A prosthetic thumb has two driven joints: one swings it across the palm, the other bends it. This part connects them.

- The two pivot axes are 24 mm apart and at right angles. Take the first as datum, with z towards the second.
- On each pivot sits a worm wheel, 15.7 mm in diameter and 5.4 mm wide, on a bronze hub. To one side of the wheel the hub is a hexagon, 8 mm across flats; to the other it is round, 7 mm. Both must be gripped without play.
- Each joint turns in a housing fork with an 11.6 mm gap. A worm, 9.8 mm in diameter, crosses it with its axis 11.2 mm from the pivot, and the part's end turns past it.
- Torque at either joint: up to 2.4 N m, when a clutch slips.
- Quantity 40 a year; greased, under a glove.

With 24 mm between two crossed pivots, there is room for little more than a bar with a fork at each end. I make it 11.2 mm square, which leaves 0.2 mm a side in the housings.

Each fork has a 5.7 mm slot for its wheel, and so cheeks of 2.75 mm. One cheek alone takes the torque, through the hexagon: 2400 / (2.75 × 11.2² / 6) = 42 MPa beside it. Sintered nylon would be near its limit there, so the part is milled from 7075. The hexagons are broached and the round holes reamed, both 0.02 mm under size to grip the hubs.

The slots reach 8.4 mm from each pivot and leave 7.2 mm of solid bar between them. Square ends would swing at 8.4 mm from the pivot and strike the worm, which comes within 7.2 mm at the cheeks. A 3 mm bevel brings the corners down to 6.7 mm.

The model, in build123d:

```python
"""Thumb base. A square bar with a fork at each end, at right angles, each round a worm wheel and on its clutch hub"""

from build123d import *

THUMB_BASE_LENGTH = 24
WHEEL_ROOM = 8.4
WHEEL_SLOT = 5.7
CLUTCH_RING = (7, 8, 5)
CLUTCH_HEX = 8
THUMB_BAR, THUMB_BAR_END, THUMB_BAR_BEVEL = 11.2, 6.2, 3
PRESSED = -0.02
CUT = Mode.SUBTRACT


def block(x, y, z):
    """A box between two limits on each axis."""
    return Solid.make_box(*(max(v) - min(v) for v in (x, y, z)), Plane((min(x), min(y), min(z))))


def rod(d, z0, z1):
    return Solid.make_cylinder(d / 2, abs(z1 - z0), Plane((0, 0, min(z0, z1))))


def hexagon(across):
    with BuildSketch() as sketch:
        RegularPolygon(across / 2, 6, major_radius=False)
    return sketch.sketch


THUMB_HUBS = [Rot(Y=-90), Pos(0, 0, THUMB_BASE_LENGTH) * Plane((0, 0, 0), x_dir=(0, 0, -1), z_dir=(0, 1, 0)).location]

half = THUMB_BAR / 2
with BuildPart() as part:
    add(block((-half, half), (-half, half), (-THUMB_BAR_END, THUMB_BASE_LENGTH + THUMB_BAR_END)))
    chamfer([*part.edges().filter_by(Axis.X).group_by(Axis.Z)[0], *part.edges().filter_by(Axis.Y).group_by(Axis.Z)[-1]], THUMB_BAR_BEVEL)
    for hub in THUMB_HUBS:
        add([hub * block((-WHEEL_ROOM, WHEEL_ROOM), (-half, half), (-WHEEL_SLOT / 2, WHEEL_SLOT / 2)), hub * rod(CLUTCH_RING[0] + PRESSED, 0, half)], mode=CUT)
        extrude(hub * hexagon(CLUTCH_HEX + PRESSED), -half, mode=CUT)

result = part.part
```
